- Gives the open end of a welded aluminium battery box a flat seat for its removable cover. IP54, outdoors.
- Datum: centre of the opening.
- Box: 252 x 137 mm inside, walls 2 mm; it is joined to this part all round.
- The battery, 250 x 135 mm, passes through.
- Cover: held by six M5 screws, at ±139 across and ±81.5 up, and at 0 across and ±81.5 up.
- Seal: sponge strip 8 mm wide and 7 mm thick, glued to the cover along the edge of the opening. It works best squeezed to 5 mm, whoever tightens the screws.
- Room round the box: 340 mm across; 90 mm below the datum is free.
- Twenty are needed yearly.

A repeatable squeeze decides this part. Six M5 standoffs, 8 mm long, are pressed into 7.1 mm holes. With the frame 3 mm thick they stand 5 mm proud, so the cover stops there and the 7 mm seal is always squeezed by 2 mm.

The frame is a flat ring, laser cut from 5052 to suit the box it is welded to. At 3 mm it is 3.4 times as stiff in bending as the 2 mm walls, which helps it to stay flat between screws up to 163 mm apart.

The opening equals the inside of the box, 252 x 137 mm, so the battery meets no step. The two upper corners have a radius of 2 mm; the two lower ones are cut square. With the same radius there, a square-edged battery that slides in on the floor of the box, 1 mm from each wall, would strike them by 0.27 mm. The rim is 20.5 mm wide: 8 mm for the seal, then the screws at 13 mm, outside the sealed area, and 7.5 mm to the edge. The standoffs go in after the box is anodised.

The model, in CadQuery:

```python
"""Battery frame."""

import cadquery as cq

SHEET = 2
PLATE = 3
STANDOFF_HOLE = {3: 4.2, 4: 7.1, 5: 7.1}
BATTERY = (470, 250, 135)
BAY_W = BATTERY[1] + 2
BAY_H = BATTERY[2] + 2
COVER_SCREW_OUT = 13
COVER_RIM = 20.5

cover_plate = (
    cq.Workplane("XY")
    .box(BAY_W + 2 * COVER_RIM, BAY_H + 2 * COVER_RIM, PLATE, centered=(True, True, False))
    .edges("|Z")
    .fillet(COVER_RIM - COVER_SCREW_OUT)
    .faces(">Z")
    .workplane(origin=(0, 0, PLATE))
    .rarray(BAY_W / 2 + COVER_SCREW_OUT, BAY_H + 2 * COVER_SCREW_OUT, 3, 2)
    .hole(STANDOFF_HOLE[5])
)

mouth = (
    cq.Workplane("XY")
    .box(BAY_W, BAY_H, PLATE, centered=(True, True, False))
    .edges("|Z and >Y")
    .fillet(SHEET)  # square lower corners let the battery's edges pass
)

result = cover_plate.cut(mouth)
```
